When the pilot pushes a fresh battery into the drone, this part tells him it is home. In flight it also keeps the tank below from swaying sideways.

Heights count from the battery tray's top face, x rearward from the machine's centre. The pack's front is at x −95, with 3 mm foam pads, 16 mm square, ahead of it at y ±16. The pack is 152 mm wide, and its top is 66 mm up. Fixing points: M4 threads under the tray at x −119, y ±66, and 4.5 mm holes in the frame plate, 76.3 mm up, at x −108, y ±68.5. The plate's screws come from above, with no access below.

Three 25 mm straps at y −46, 0 and 46 rise in a straight line from x −113, at the tray, to the pack's top front edge. They must run free.

Loads: 40 N forward from the pack, 60 N sideways between tray and plate. One per machine, 500 a year.

I make it as one upright sheet across the pack's front, 1.9 mm 5052-H32, laser cut with four bends. Standing crosswise, it is stiff in the direction the tank sways.

Its face is at x −98, which leaves room for the 3 mm pads. The web is 154 mm wide but only 44 mm high: the straps' sloping run crosses the sheet's plane about 48 mm up, so they pass just over its edge.

Above the web only two legs go on to the frame plate. They are 17 mm wide and start 60 mm from the middle, 1.5 mm outside the outer straps. With 30 N each over the free 32 mm, bending is at most 960 N mm on 91 mm³, or 11 MPa.

Feet and top tabs are both bent forward, away from the pack. The feet have 4.5 mm holes for the tray's screws, and the tabs carry clinch nuts for the screws from above. Two windows lighten the web and leave its middle whole behind the pads.

CAD program (CadQuery, mm):

```python
"""Battery stop. Origin on the face toward the pack, level with its feet; z points at the pack, x upward."""

import cadquery as cq

ARM_Z = 350
CLEAR = {3: 3.4, 4: 4.5, 5: 5.5}
PLATE_T = 2.28
FRAME_GAP = 48
LOWER_TOP = ARM_Z - FRAME_GAP / 2
LOWER_Z = LOWER_TOP - PLATE_T
PLATE_R = 6
TANK_TOP = 244
BOSS = (4, 10, 10, 16, 1.5)
BOSS_T = BOSS[-1]
SHEET_T, SHEET_BEND_R = 1.9, 2
TRAY_Z = TANK_TOP + BOSS_T
TRAY_TOP = TRAY_Z + SHEET_T
TRAY_L = 250
TRAY_W = 154
TRAY_SCREW_X = 119
TRAY_SCREW_YS = (66, -66, -23)
CLINCH_HOLE_D, CLINCH_EDGE = 5.4, 7
STOP_FACE = -98
STOP_H = 44
STOP_LEG_W = 17
STOP_TAB_X = -108
STOP_WINDOW_Y, STOP_WINDOW_L, STOP_WINDOW_H = 46, 38, 24
STOP_LEG_Y = (TRAY_W - STOP_LEG_W) / 2

STOP_RISE = LOWER_Z - TRAY_TOP

bend = SHEET_T + SHEET_BEND_R
foot, tab = -TRAY_L / 2 - STOP_FACE, STOP_TAB_X - CLINCH_EDGE - STOP_FACE

# A leg of bent sheet, from its foot on the tray to its tab at the top
leg = (
    cq.Workplane("XZ")
    .workplane(offset=-STOP_LEG_W / 2)
    .moveTo(0, foot)
    .lineTo(0, -bend)
    .tangentArcPoint((bend, 0), relative=False)
    .lineTo(STOP_RISE - bend, 0)
    .tangentArcPoint((STOP_RISE, -bend), relative=False)
    .lineTo(STOP_RISE, tab)
    .lineTo(STOP_RISE - SHEET_T, tab)
    .lineTo(STOP_RISE - SHEET_T, -bend)
    .tangentArcPoint((STOP_RISE - bend, -SHEET_T), relative=False)
    .lineTo(bend, -SHEET_T)
    .tangentArcPoint((SHEET_T, -bend), relative=False)
    .lineTo(SHEET_T, foot)
    .close()
    .extrude(STOP_LEG_W)
)

# The flat part of the battery stop. The straps pass over it between its legs.
web = cq.Workplane("XY", origin=(bend + 1, 0, -SHEET_T)).box(
    STOP_H - bend - 1, TRAY_W, SHEET_T, centered=(False, True, False)
)
windows = (
    cq.Workplane("XY", origin=((STOP_H + bend) / 2, 0, -2 * SHEET_T))
    .pushPoints([(0, way * STOP_WINDOW_Y) for way in (1, -1)])
    .rect(STOP_WINDOW_H, STOP_WINDOW_L)
    .extrude(3 * SHEET_T)
    .edges("|Z")
    .fillet(PLATE_R)
)

stop = (
    web.union(leg.translate((0, STOP_LEG_Y, 0)))
    .union(leg.translate((0, -STOP_LEG_Y, 0)))
    .cut(windows)
)
for u, v, w, d in (
    (0, TRAY_SCREW_YS[0], -TRAY_SCREW_X, CLEAR[4]),
    (STOP_RISE, STOP_LEG_Y, STOP_TAB_X, CLINCH_HOLE_D),
):
    holes = (
        cq.Workplane("YZ", origin=(u - 2 * SHEET_T, 0, 0))
        .pushPoints([(way * v, w - STOP_FACE) for way in (1, -1)])
        .circle(d / 2)
        .extrude(4 * SHEET_T)
    )
    stop = stop.cut(holes)

result = stop
```
